Two small servo motors in a robot's forearm drive the wrist by toothed belts. Both take the same small pulley, which makes 800 a year.

Distances run outward from the motor's mounting face. The shaft is 14 mm in diameter with a 5 mm key; its shoulder and the motor plate end at 6 mm, the shaft itself at 30 mm. The belts are HTD 5M, 9 mm wide, with their middle at 23.5 mm. The driven pulleys have 22 and 54 teeth, for ratios of 11 to 9 and 3 to 1. Each has a flange on the outer side of the belt only. The forearm's cover begins at 36 mm.

The motor gives 0.64 N m, and 1.9 N m at peak, both ways, at up to 4,100 rpm. The shaft's end has no thread, so the pulley must be secured some other way.

Both ratios give 18 teeth, 27.5 mm over the tips. At 1.9 N m the belt pulls with 1.9 / 0.0143 = 130 N, so aluminium 6061-T6 is strong enough. It is turned, grooved on the mill, broached for the key and hard anodised against wear.

The toothed part is 11 mm wide for the 9 mm belt. The driven pulley holds the belt on its outer side, so this one has its flange on the motor's side: 32 mm across and 1.5 mm thick. Between them the belt can't leave either way, and it still slips on from outside.

A 26 mm hub reaches back to 7 mm, 1 mm clear of the plate. An M4 set screw in it, a quarter turn from the key, bears on the shaft and holds the pulley along it. The keyway leaves about 2 mm of metal under the tooth grooves, which is why the pulley can't have many fewer teeth. It ends at 29 mm, well inside the cover.

CAD program (build123d, mm):

```python
"""Wrist motor pulley. Its axis is x, which points outward; the motor's mounting face lies at x = 81."""

import functools
import math
from typing import NamedTuple
from build123d import *

CENTRE = [(0, 0)]
CUT = Mode.SUBTRACT
WAYS = {"X": Vector(1, 0, 0), "Y": Vector(0, 1, 0), "Z": Vector(0, 0, 1)}
PITCH = {3: 0.5, 4: 0.7, 5: 0.8, 6: 1.0, 8: 1.25, 10: 1.5, 12: 1.75, 14: 2.0}


class Bore(NamedTuple):
    """Round holes, cut from one side, from level top to level floor. Spots are the two other coordinates, in the order x, y, z."""
    side: str
    d: float
    top: float
    floor: float
    spots: list = CENTRE
    kind: str = "mill"  # mill, fit (H7), drill, spot (flat-bottomed drill), ream, tap, or lead (only the chamfer, on a seat that is bored from its other end)
    lead: float = 0  # chamfer at the mouth
    slope: float = 45  # of the chamfer, from the axis
    swing: float = 0  # the holes are turned so far about the x axis


class Slot(NamedTuple):
    """An end mill's width from spot a to spot b."""
    side: str
    d: float
    top: float
    floor: float
    a: tuple
    b: tuple


class Arc(NamedTuple):
    """An end mill's width along a circle of radius r about a spot, anticlockwise from angle a to angle b."""
    side: str
    d: float
    top: float
    floor: float
    at: tuple
    r: float
    a: float
    b: float


class Flat(NamedTuple):
    """A face that is cut back from level top to level floor within bounds (u0, u1, v0, v1)."""
    side: str
    top: float
    floor: float
    bounds: tuple
    pad: bool = False  # it stands between walls


class Turning(NamedTuple):
    """A stepped round piece. Each step is (diameter, level at which it ends), counted up from start."""
    axis: str
    start: float
    outside: list
    inside: list = ()
    chamfer: float = 0.5


class Pulley(NamedTuple):
    """HTD 5M teeth, from the open end of the grooves to the flange."""
    teeth: int
    start: float
    end: float

    @property
    def tip(self):
        return round(5 * self.teeth / math.pi - 1.14, 2)


class Servo(NamedTuple):
    frame: float
    flange: float
    pilot: float
    pilot_height: float
    pcd: float
    screw: int
    shaft: float
    shaft_length: float
    key: float
    stator: float
    brake: float
    encoder: float
    encoder_d: float
    socket: float


def point(axis, level, u=0, v=0):
    return Vector({"X": (level, u, v), "Y": (u, level, v), "Z": (u, v, level)}[axis[-1]])


def sign(side):
    return -1 if side[0] == "-" else 1


def way(side):
    return WAYS[side[-1]] * sign(side)


def polar(r, angle, at=(0, 0)):
    return at[0] + r * math.cos(math.radians(angle)), at[1] + r * math.sin(math.radians(angle))


def rectangle(u0, u1, v0, v1, r=0):
    return [(u0, v0, r), (u1, v0, r), (u1, v1, r), (u0, v1, r)]


def contour(points, radii):
    """A closed wire through the points, each corner rounded by its radius, or chamfered if that is negative."""
    corners = []
    for k, (p, r) in enumerate(zip(points, radii)):
        back, on = (points[k - 1] - p).normalized(), (points[(k + 1) % len(points)] - p).normalized()
        half = math.radians(back.get_angle(on)) / 2
        run = r / math.tan(half) if r > 0 else -r
        corners.append((p + back * run, p + (back + on).normalized() * (r / math.sin(half) - r) if r > 0 else None, p + on * run))
    edges = []
    for (start, middle, end), (following, _, _) in zip(corners, corners[1:] + corners[:1]):
        if middle is not None:
            edges.append(Edge.make_three_point_arc(start, middle, end))
        elif start != end:
            edges.append(Edge.make_line(start, end))
        if (following - end).length > 1e-6:
            edges.append(Edge.make_line(end, following))
    return Wire(edges)


def outline(axis, level, corners):
    """A sketch square to the axis, from corners (u, v) or (u, v, radius)."""
    return Face(contour([point(axis, level, *c[:2]) for c in corners], [c[2] if len(c) > 2 else 0 for c in corners]))


def wrap(axis, level, circles, inset=0):
    """A sketch drawn taut round circles (u, v, radius), anticlockwise; a negative radius is a hollow bend."""
    circles = [(u, v, r - inset) for u, v, r in circles]
    normals = [math.degrees(math.atan2(b[1] - a[1], b[0] - a[0]) - math.acos((a[2] - b[2]) / math.dist(a[:2], b[:2])))
               for a, b in zip(circles, circles[1:] + circles[:1])]

    def on(circle, angle):
        return point(axis, level, *polar(circle[2], angle, circle))

    edges = []
    for k, c in enumerate(circles):
        start, end = normals[k - 1], normals[k]
        sweep = (end - start) % 360 if c[2] > 0 else -((start - end) % 360)
        edges.append(Edge.make_three_point_arc(on(c, start), on(c, start + sweep / 2), on(c, end)))
        edges.append(Edge.make_line(on(c, end), on(circles[(k + 1) % len(circles)], end)))
    return Face(Wire(edges))


TOOTH_DEPTH = 2.16
TOOTH_R = 1.6
TIP_R = 0.5
TIP_SPREAD = 2.12
SERVO_200 = Servo(60, 6, 50, 3, 70, 5, 14, 30, 5, 58, 35, 27, 54, 4)
WRIST_MOTOR_PULLEY = Pulley(18, 110, 99)
WRIST_MOTOR_PULLEY_BLANK = Turning("X", 88, [(26, 97.5), (32, WRIST_MOTOR_PULLEY.end), (WRIST_MOTOR_PULLEY.tip, WRIST_MOTOR_PULLEY.start)], [(SERVO_200.shaft, WRIST_MOTOR_PULLEY.start)], 0.3)
WRIST_PULLEY_SET = Bore("-Z", 4, -13, -5, [(93, 0)], "tap")


def pad(sketch, axis, length, mode=Mode.ADD, taper=0):
    extrude(sketch, abs(length), dir=WAYS[axis[-1]] * math.copysign(1, length), taper=taper, mode=mode)


def block(axis, corners, a, b, mode=Mode.ADD, taper=0):
    """Extrudes an outline from level a to level b."""
    pad(outline(axis, a, corners), axis, b - a, mode, taper)


def half_section(axis, profile):
    return Face(contour([point(axis, c[1], c[0] / 2) for c in profile], [c[2] if len(c) > 2 else 0 for c in profile]))


def turn(axis, profile, at=(0, 0), mode=Mode.ADD):
    """Revolves a profile of (diameter, level) or (diameter, level, radius) about the axis."""
    revolve(half_section(axis, profile).moved(Pos(point(axis, 0, *at))), Axis(point(axis, 0, *at), WAYS[axis[-1]]), mode=mode)


def stepped_line(t, steps, outward):
    """The (diameter, level) corners of one side of a turning, its outer corners chamfered."""
    line, level = [], t.start
    for k, (d, end) in enumerate(steps):
        for at, neighbour, inward in ((level, k - 1, 1), (end, k + 1, -1)):
            drop = (d - steps[neighbour][0]) * outward / 2 if 0 <= neighbour < len(steps) else math.inf
            c = min(t.chamfer, drop / 2) if drop > 0.3 else 0
            line += [(d - 2 * c * outward, at), (d, at + c * inward)][::inward] if c else [(d, at)]
        level = end
    return line


def lathe(t):
    inside = stepped_line(t, t.inside, -1) if t.inside else [(0, t.start), (0, t.outside[-1][1])]
    turn(t.axis, stepped_line(t, t.outside, 1) + inside[::-1])


def tap_drill(d):
    return round(d - PITCH[d] + 0.001, 1)


def drilled_to(b):
    """The level to which the drill runs at full diameter."""
    return b.floor - sign(b.side) * {"tap": 2.5 * PITCH.get(b.d, 0), "ream": 1.5}.get(b.kind, 0)


def drill_size(b):
    return tap_drill(b.d) if b.kind == "tap" else round(b.d - 0.2, 2) if b.kind == "ream" else b.d


def hole_profile(b):
    s = sign(b.side)
    profile = [(0, b.top), (b.d + 2 * b.lead, b.top), *([(b.d, b.top - s * b.lead / math.tan(math.radians(b.slope)))] if b.lead else []), (b.d, b.floor)]
    if b.kind in ("tap", "ream"):
        profile += [(drill_size(b), b.floor), (drill_size(b), drilled_to(b))]
    tip = 0.182 * drill_size(b) if b.kind in ("tap", "ream", "drill") else 0
    return profile + [(0, drilled_to(b) - s * tip)]


def cutters(f):
    """What a feature takes away."""
    if isinstance(f, Flat):
        return [Solid.extrude(outline(f.side, f.floor, rectangle(*f.bounds)), way(f.side) * (abs(f.top - f.floor) + 1))]
    if isinstance(f, Slot):
        return [Solid.extrude(wrap(f.side, f.floor, [(*f.a, f.d / 2), (*f.b, f.d / 2)]), way(f.side) * (abs(f.top - f.floor) + 1))]
    if isinstance(f, Arc):
        ends = [polar(f.r, a, f.at) for a in (f.a, f.b)]
        rims = [[polar(f.r + s * f.d / 2, a, f.at) for a in (f.a, (f.a + f.b) / 2, f.b)] for s in (1, -1)]
        caps = [(rims[0][k], polar(f.d / 2, a, end), rims[1][k]) for k, a, end in zip((0, 2), (f.a - 90, f.b + 90), ends)]
        edges = [Edge.make_three_point_arc(*[point(f.side, f.floor, *s) for s in spots]) for spots in rims + caps]
        return [Solid.extrude(Face(Wire(edges)), way(f.side) * (abs(f.top - f.floor) + 1))]
    tool = Solid.revolve(half_section(f.side, hole_profile(f)), 360, Axis((0, 0, 0), WAYS[f.side[-1]]))
    return [tool.moved(Rot(f.swing, 0, 0) * Pos(point(f.side, 0, *s))) for s in f.spots]


def machine(*features):
    """Cuts faces and holes."""
    if features:
        add([tool for f in features for tool in cutters(f)], mode=CUT)


def groove_centres(p):
    """How far out on its middle line an HTD groove has the centre of its floor, and those of its two rounded tips."""
    return p.tip / 2 - TOOTH_DEPTH + TOOTH_R, math.sqrt((p.tip / 2 - 0.9 * TIP_R) ** 2 - TIP_SPREAD ** 2)


def groove_pulley(axis, p):
    floor, tip = groove_centres(p)
    flank = [(tip, -TIP_SPREAD, -TIP_R), (tip + TIP_R + 0.23, -TIP_SPREAD, 0.2)]
    groove = wrap(axis, p.start, [(floor, 0, TOOTH_R), *flank, *[(u, -v, r) for u, v, r in flank[::-1]]])
    pad([groove.rotate(Axis((0, 0, 0), WAYS[axis]), 360 * k / p.teeth) for k in range(p.teeth)], axis, p.end - p.start, CUT)


def key_height(bore, key):
    """From the axis to the top of a DIN 6885 keyway."""
    return bore / 2 + {2: 1.0, 3: 1.4, 5: 2.3, 6: 2.8, 8: 3.3}[key]


def keyway(axis, bore, key, a, b):
    block(axis, rectangle(0, key_height(bore, key), -key / 2, key / 2), a, b, CUT)


def pulley(blank, teeth, key=0, *holes):
    with BuildPart() as p:
        lathe(blank)
        groove_pulley(blank.axis, teeth)
        if key:
            keyway(blank.axis, blank.inside[0][0], key, blank.start, blank.outside[-1][1])
        machine(*holes)
    return p.part


@functools.cache
def make_wrist_motor_pulley():
    return pulley(WRIST_MOTOR_PULLEY_BLANK, WRIST_MOTOR_PULLEY, SERVO_200.key, WRIST_PULLEY_SET)


def at(side, level, u=0, v=0, spin=0):
    """A place on a face, with z pointing out to that side."""
    across = WAYS["Y"] if side[-1] == "X" else WAYS["X"]
    return Location(Plane(point(side, level, u, v), across, way(side))) * Rot(0, 0, spin)


def on(frame, side, level, spots, part):
    return [frame * at(side, level, *s) * part for s in spots]


result = make_wrist_motor_pulley()
```
